This housing encloses the touch screen and electronics on an X-ray tube head, where staff grip and steer it. Datum: the tube's centre line on the rear face of a mounting plate; u away from the grip, w across, depth forward.

- Plate: 3 thick, u -94 to 119, half-width 142 narrowing to 120. Tapping screws of 3.5 mm pass it at (-78, ±92) and (112, ±108).
- Grip: 22 mm tube, 14 deep; its legs run from (-10, ±104) to (-201, ±180). The housing should blend into them.
- Screen: body 166 x 216 x 14, centred at u 22. A 3 mm frame round it lies flush: u -69 to 118, half-width 132 narrowing to 119.
- Board and leads: up to 40 deep.
- Wiped with disinfectant, knocked. 120 a year.

With its blend into two slanting grip legs the shell measures about 330 x 260 mm and is 62 deep. A mould of that size would not pay at 120 a year, so the shell is sintered from PA12 powder and painted.

- **Depth 62:** room for the board and its leads, with the screen's body in front of them.
- **Walls 4, face 6:** the face takes a 3 mm recess for the frame, with 0.3 mm of play, and still has 3 mm behind it. The screen's opening is 1 mm larger than its body.
- **Horns:** two arms reach 128 mm along the legs, measured from the legs' start. Open channels with 0.4 mm of play let the shell go on from the front, over a grip that is already fixed. Beside the tube their walls thin from about 2.5 mm to 1.6 mm at the ends. Where each leg enters the housing, two gaps of about 30 mm² behind the tube, and the 0.4 mm of play round it, would let disinfectant in to the board. So the fitter lays silicone sealant round each leg there before the shell goes on, and fills the gaps from behind afterwards. It is a neutral-cure kind, which doesn't corrode the board, and is renewed whenever the shell has been off.
- **Front:** it slopes back toward the grip. With a gentler slope and straight sides the horns' ends would stand about 7 mm proud of the tube in front and 3 mm at its sides, and hands would meet them. So the slope comes down to 2 mm over the tube and runs level for about the last 8 mm, and the horns' sides narrow to the same 2 mm, which leaves 1.6 mm of wall. Hands would meet a square rim too: it has a radius of 2 mm. The horns' ends have 1 mm, for 2 mm would bring their wall to a sharp edge. Behind the tube the horns' sides still stand 3 mm proud, with square edges that fingers closing round the grip would meet. Before the shell is made, the horns must be cut back there, outside the housing's wall, to the tube's middle at 14 deep, and the new edges rounded by 0.5 mm. The model below still lacks this.
- **Bosses:** four, 9 mm across, with 2.8 mm pilot holes 14 deep. The screws come from behind, and the face stays plain for wiping.

The model, in build123d:

```python
"""Console shell. x is the brief's u and z its w; depth runs toward -y, from the plate's rear face at y = -146."""

import math
from functools import cache
from typing import NamedTuple
from build123d import *

SHEET = 3.04
CRADLE_Y = 146
CONSOLE_X, CONSOLE_HALF, CONSOLE_D, CONSOLE_R = (-98, 123), (146, 124), 62, 12
CONSOLE_FRONT = -CRADLE_Y - CONSOLE_D
CONSOLE_WALL, CONSOLE_FACE, CONSOLE_BOSS_D = 4, 6, 9
CONSOLE_BOSSES = [(-78, 92), (-78, -92), (112, 108), (112, -108)]
BEZEL_X, BEZEL_HALF, BEZEL_T = (-69, 118), (132, 119), 3
SCREEN_X = 22
SCREEN_BODY = (166, 216, 14)
HANDLE_D = 22
HORN_PROUD, RIM_R, TIP_R = 2, 2, 1  # the horns' ends over the tube; radii of the front's rim and of those ends
HANDLE_START = (-10, 104)
HANDLE_CORNER = (-201, 180)
HANDLE_Y = -CRADLE_Y - SHEET - HANDLE_D / 2
X = Vector(1, 0, 0)
Y = Vector(0, 1, 0)
SIDES = (-1, 1)
CUT = Mode.SUBTRACT
FROM_BASE = (Align.CENTER, Align.CENTER, Align.MIN)


def upright(y):
    """Sketch plane (x, z); it extrudes toward -y."""
    return Plane.XZ.offset(-y)


def aim(point, way):
    """A place whose z axis points along way."""
    return Location(Plane(point, x_dir=Y if abs(way.X) > 0.9 else (X - way * way.X).normalized(), z_dir=way))


def blend(before, corner, after, radius):
    """Start, middle and end of the arc that rounds a corner."""
    a, b = (before - corner).normalized(), (after - corner).normalized()
    half = math.radians(a.get_angle(b)) / 2
    reach = radius / math.tan(half)
    return corner + a * reach, corner + (a + b).normalized() * radius * (1 / math.sin(half) - 1), corner + b * reach


def trace(points, closed):
    """Lines and arcs through corners (u, v) or (u, v, radius)."""
    at, stops = [Vector(*p[:2]) for p in points], []
    for k, p in enumerate(points):
        stops.append(blend(at[k - 1], at[k], at[(k + 1) % len(at)], p[2]) if p[2:] and p[2] else (at[k],))
    if all(len(stop) == 1 for stop in stops):
        return Wire.make_polygon(at, close=closed)
    with BuildLine() as line:
        for k, stop in enumerate(stops):
            if len(stop) > 1:
                ThreePointArc(*stop)
            after = stops[(k + 1) % len(stops)][0]
            if (closed or k + 1 < len(stops)) and (after - stop[-1]).length > 1e-4:
                Line(stop[-1], after)
    return line.wire()


def outline(*points):
    """A face inside corners (u, v) or (u, v, radius)."""
    area = sum(a[0] * b[1] - b[0] * a[1] for a, b in zip(points, points[1:] + points[:1]))
    return Face(trace(points if area > 0 else points[::-1], True))


def boss(diameter, length, way, *points, mode=Mode.ADD):
    with Locations(*(aim(p, way) for p in points)):
        Cylinder(diameter / 2, length, align=FROM_BASE, mode=mode)


def bore(diameter, length, way, *points):
    boss(diameter, length, way, *points, mode=CUT)


class Screws(NamedTuple):
    """Like screws. Each place lies under a head, the shank along its -z. The thread starts after grip and runs through wall, or is blind."""

    kind: str
    d: float
    length: float
    grip: float
    wall: float
    places: list

    @property
    def name(self):
        if self[:2] in NUT_SIZES:
            return f"{self.kind} M{self.d}"
        return f"{self.kind} M{self.d}x{self.length}".replace("Tapping screw M", "Tapping screw ")

    def at(self, *frames):
        return self._replace(places=[frame * place for frame in frames for place in self.places])

    def within(self, frame):
        return self.at(frame.inverse())

    def only(self, *which):
        return self._replace(places=[self.places[k] for k in which])

    def __add__(self, other):
        return self._replace(places=self.places + other.places)


TAPPING = "Tapping screw"
HEX_NUT, THIN_NUT, NYLON_NUT = "Nut", "Thin nut", "Nylon nut"
NUT_SIZES = {(HEX_NUT, 8): (13, 6.8), (THIN_NUT, 5): (8, 2.5), (THIN_NUT, 8): (13, 4), (THIN_NUT, 16): (24, 8), (THIN_NUT, 20): (30, 10), (NYLON_NUT, 5): (8, 6.2), (NYLON_NUT, 6): (10, 7)}  # flats, height


def screws(kind, d, length, grip, wall, way, points):
    return Screws(kind, d, length, grip, wall, [aim(p, -way) for p in points])


def on_face(points, y):
    return [(x, y, z) for x, z in points]


PLATE_FRONT = -CRADLE_Y - SHEET
SHELL_SCREWS = screws(TAPPING, 3.5, 13, SHEET, 14, -Y, on_face(CONSOLE_BOSSES, -CRADLE_Y))


def console_outline(inset, radius):
    (left, right), (wide, narrow) = CONSOLE_X, CONSOLE_HALF
    return outline((left + inset, inset - wide, radius), (right - inset, inset - narrow, radius), (right - inset, narrow - inset, radius), (left + inset, wide - inset, radius))


def bezel_outline(play):
    (left, right), (wide, narrow) = BEZEL_X, BEZEL_HALF
    return outline((left - play, -wide - play, 4), (right + play, -narrow - play, 8), (right + play, narrow + play, 8), (left - play, wide + play, 4))


@cache
def make_console_shell():
    """Its two horns run out along the handle."""
    (left, right), (wide, narrow) = CONSOLE_X, CONSOLE_HALF
    way = (Vector(*HANDLE_CORNER) - Vector(*HANDLE_START)).normalized()
    tip, out = Vector(*HANDLE_START) + way * 128, Vector(way.Y, -way.X)
    root, end = out * (HANDLE_D / 2 + 3), out * (HANDLE_D / 2 + HORN_PROUD)  # half a horn's width
    low = HANDLE_Y - HANDLE_D / 2 - HORN_PROUD
    half = [(right, narrow, CONSOLE_R), (*tuple(tip - way * 57 + root)[:2], 60), (*tuple(tip + end)[:2], 0), (*tuple(tip - end)[:2], 0), (left, 124, 30)]
    with BuildPart() as shell:
        with BuildSketch(upright(-CRADLE_Y)):
            add(outline(*half, *((x, -z, r) for x, z, r in half[::-1])))
        extrude(amount=CONSOLE_D)
        with BuildSketch():  # the front falls away toward the handle
            add(outline((BEZEL_X[0] - 20, CONSOLE_FRONT, 15), (right + 1, CONSOLE_FRONT), (right + 1, -CRADLE_Y), (left - 40, -CRADLE_Y), (left - 40, low), (tip.X + 9, low, 4)))
        extrude(amount=2 * wide, both=True, mode=Mode.INTERSECT)
        # From the front's right and left edges the radius runs on round the rim to the horns' ends
        fillet(shell.edges().filter_by(Axis.Z).filter_by(lambda e: round(e.center().X) in CONSOLE_X and e.center().Y < PLATE_FRONT), RIM_R)
        fillet(shell.edges().filter_by(lambda e: abs((Vector(e.center().X, abs(e.center().Z)) - tip).dot(way)) < 0.01 and e.center().Y < -CRADLE_Y - 1), TIP_R)
        with BuildSketch(upright(-CRADLE_Y)):
            add(console_outline(CONSOLE_WALL, CONSOLE_R - CONSOLE_WALL))
        extrude(amount=CONSOLE_D - CONSOLE_FACE - 6, mode=CUT)
        with BuildSketch(upright(-CRADLE_Y)):
            add(bezel_outline(-3))
        extrude(amount=CONSOLE_D - CONSOLE_FACE, mode=CUT)
        for side in SIDES:  # saddles over the handle's legs; sealant closes them where a leg enters
            with BuildSketch(Plane((HANDLE_START[0], HANDLE_Y, side * HANDLE_START[1]), x_dir=Y, z_dir=(way.X, 0, side * way.Y))):
                Circle(HANDLE_D / 2 + 0.4)
                Rectangle(HANDLE_D, HANDLE_D + 0.8, align=(Align.MIN, Align.CENTER))
            extrude(amount=160, mode=CUT)
        boss(CONSOLE_BOSS_D, CONSOLE_D - CONSOLE_FACE - SHEET, -Y, *on_face(CONSOLE_BOSSES, PLATE_FRONT))
        bore(2.8, SHELL_SCREWS.wall, -Y, *on_face(CONSOLE_BOSSES, PLATE_FRONT))
        with BuildSketch(upright(CONSOLE_FRONT + BEZEL_T)):
            add(bezel_outline(0.3))
        extrude(amount=BEZEL_T, mode=CUT)
        with BuildSketch(upright(CONSOLE_FRONT + CONSOLE_FACE)), Locations((SCREEN_X, 0)):
            RectangleRounded(SCREEN_BODY[0] + 1, SCREEN_BODY[1] + 1, 1)
        extrude(amount=CONSOLE_FACE, mode=CUT)
    return shell.part


result = make_console_shell()
```
